- Short arm that holds the upper end of a coil-over damper on an off-road vehicle.
- It grows from the upright face of a steel cross beam, 63.5 mm high. Datum: the middle of that face.
- From there it points 12° below horizontal, square to the beam in plan.
- The damper's steel bracket is welded to its underside, centred 73.6 mm along the arm's axis. The bracket's foot is 70 mm long and 44 mm wide, and lies 25.4 mm below the axis.
- A hard landing pushes the damper up with 21 kN, square to the arm.
- The beam and the rest of the frame are S355 tube; 50.8 × 7.94 square is in stock.
- Outdoors, in road dirt. 48 are needed a year.

The push acts 73.6 mm out from the beam, so the root has to carry 21 × 73.6 = 1.55 kN m. The stock square tube, 50.8 mm with 7.94 mm wall in S355, has a section modulus of about 15.3 cm³ and sees about 100 MPa. That leaves room for repeated knocks and for the welds.

The tube also puts its flat underside at the required 25.4 mm. The edges of the 44 mm wide bracket lie over the tube's rounded corners, which form a natural groove for the weld on each side.

The arm is sawn 120 mm long on its axis. The bracket's foot ends at 108.6 mm, so about 11 mm remain beyond it for the end weld. One end is mitred by 12°, which sets the slope against the upright beam without a fixture angle. The slanted cut is 52 mm high and stays within the beam's 63.5 mm. The outer end is square.

The part in build123d (millimetres):

```python
"""Tower horn: z runs from the datum out along the arm's axis, and x points up, square to it; the bracket goes on the -x side."""

from math import radians, tan
from build123d import *

TUBE = 50.8
TUBE_WALL = 7.938
TUBE_CORNER = 9.5
KICK = 12
HORN_L = 120
HOME = Location()
CUT = Mode.SUBTRACT


def drill(screws, d, depth, frame=HOME):
    """Holes along screws, from under their heads; frame is where the open piece stands among them."""
    with Locations(*[frame.inverse() * p * Pos(0, 0, -depth / 2) for p in screws]):
        Cylinder(d / 2, depth, mode=CUT)


def box_tube(z0, z1, w=TUBE, h=TUBE, wall=TUBE_WALL, corner=TUBE_CORNER, mitres=(0, 0)):
    """Square tube along z; a mitre moves its end by tan(mitre) times x."""
    with BuildSketch(Plane.XY.offset(z0 - w)) as section:
        RectangleRounded(w, h, corner)
        RectangleRounded(w - 2 * wall, h - 2 * wall, corner - wall, mode=CUT)
    extrude(section.sketch, z1 - z0 + 2 * w)
    for z, mitre, keep in ((z0, mitres[0], Keep.TOP), (z1, mitres[1], Keep.BOTTOM)):
        split(bisect_by=Plane((0, 0, z), z_dir=(-tan(radians(mitre)), 0, 1)), keep=keep)


def member(length, place=HOME, *threads, h=TUBE, mitres=(0, 0)):
    """A frame tube, with the screws that are tapped into its wall: (screws, thread, how far their heads stand off)."""
    with BuildPart() as tube:
        box_tube(0, length, h=h, mitres=mitres)
        for screws, d, standoff in threads:
            drill(screws, d, standoff + 2 * TUBE_WALL, place)
    return tube.part


result = member(HORN_L, mitres=(-KICK, 0))
```
